Two scissor blades, each 1.5 mm thick, meet at z = 0 and need a pivot. The front blade has a 4.0 mm hole with a 120° countersink, 5.6 mm across at its outer face, z = 1.5. The rear blade has a 2.5 mm hole with a 120° countersink, 4.2 mm across at z = −1.5.

The front blade must turn freely through 26°, yet the blades may not part by more than a few hundredths of a millimetre, or they fold the paper. In normal cutting the pivot carries about 100 N across its axis; a hard squeeze brings 320 N.

When the tool is folded, handle walls pass on both sides and leave a circle of 5.8 mm round the axis. Behind the rear blade there is 0.8 mm before the next layer. Expect sweat and rain. We build 200,000 tools a year with one pivot each.

A plain rivet that clamps both blades would set their friction by how hard it was hit. I give it a 3.97 mm shoulder through the front blade, ending at z = 0. The rear blade is clamped against that shoulder by the 2.5 mm stem, whose end is spun out to 3.9 mm in the countersink. The front blade turns on the shoulder, under a 120° cone placed to leave 0.02 mm of end play. That end play is only 0.02 × tan 60° = 0.035 mm sideways at the cone. A 3.9 mm shoulder would have 0.05 mm a side in its hole, so the cutting load would land on the cone first and wedge the blades together. Hence the 3.97 mm, and I ask the front blade's designer to hold the hole to 4.00 to 4.02 mm; the shoulder then touches first, after 0.025 mm at most.

The front head is 5.3 mm across, which clears the handle walls. Both heads stand 0.3 mm proud with rounded rims.

At 320 N the stem sees 320 / 4.9 mm², about 65 MPa in shear, so soft 304 stainless is strong enough and spins over without cracking. The rivet is cold headed and annealed. Cone and shoulder are then ground in one plunge, because their distance sets the end play.

The model, in CadQuery:

```python
"""Scissor rivet. Setting clamps the rear blade against its shoulder; the front blade turns on the shoulder, unclamped."""

import math
import cadquery as cq

PLAY = 0.03  # of the shoulder in its hole; less than the cone has sideways, so that the shoulder takes the cutting load
BLADE_T = 1.5  # each scissor blade
RIVET_EDGE = 0.3
SINK_D, SINK_CONE, SUNK_HEAD_D, SUNK_PROUD = 5.6, 120, 5.3, 0.3  # the front blade's countersink, and the head in it
JOURNAL_HOLE, STEM_D, REAR_SINK_D, SPUN_D = 4.0, 2.5, 4.2, 3.9  # the front blade's hole; the rear blade's hole, countersink and the head spun into it
JOURNAL_D, END_PLAY = JOURNAL_HOLE - PLAY, 0.02  # the scissor rivet's shoulder, and how much longer it is than the front blade's seat
SINK_SLOPE = 0.5 / math.tan(math.radians(SINK_CONE / 2))  # a countersink deepens so much for each mm across
Z_RIM, Z_JOURNAL = (BLADE_T + END_PLAY - (SINK_D - d) * SINK_SLOPE for d in (SUNK_HEAD_D, JOURNAL_D))
Z_STEM, Z_SPUN = ((REAR_SINK_D - d) * SINK_SLOPE - BLADE_T for d in (STEM_D, SPUN_D))
SUNK_HEAD = [(0, BLADE_T + SUNK_PROUD), (SUNK_HEAD_D / 2, BLADE_T + SUNK_PROUD), (SUNK_HEAD_D / 2, Z_RIM), (JOURNAL_D / 2, Z_JOURNAL), (JOURNAL_D / 2, 0)]
SPUN_END = [(STEM_D / 2, Z_STEM), (SPUN_D / 2, Z_SPUN), (SPUN_D / 2, -BLADE_T - SUNK_PROUD), (0, -BLADE_T - SUNK_PROUD)]

corners = [*SUNK_HEAD, (STEM_D / 2, 0), *SPUN_END]

pin = (
    cq.Workplane("XZ")
    .polyline(corners)
    .close()
    .revolve(360, (0, 0, 0), (0, 1, 0))
    .edges(">Z or <Z")
    .fillet(RIVET_EDGE)
)

result = pin
```
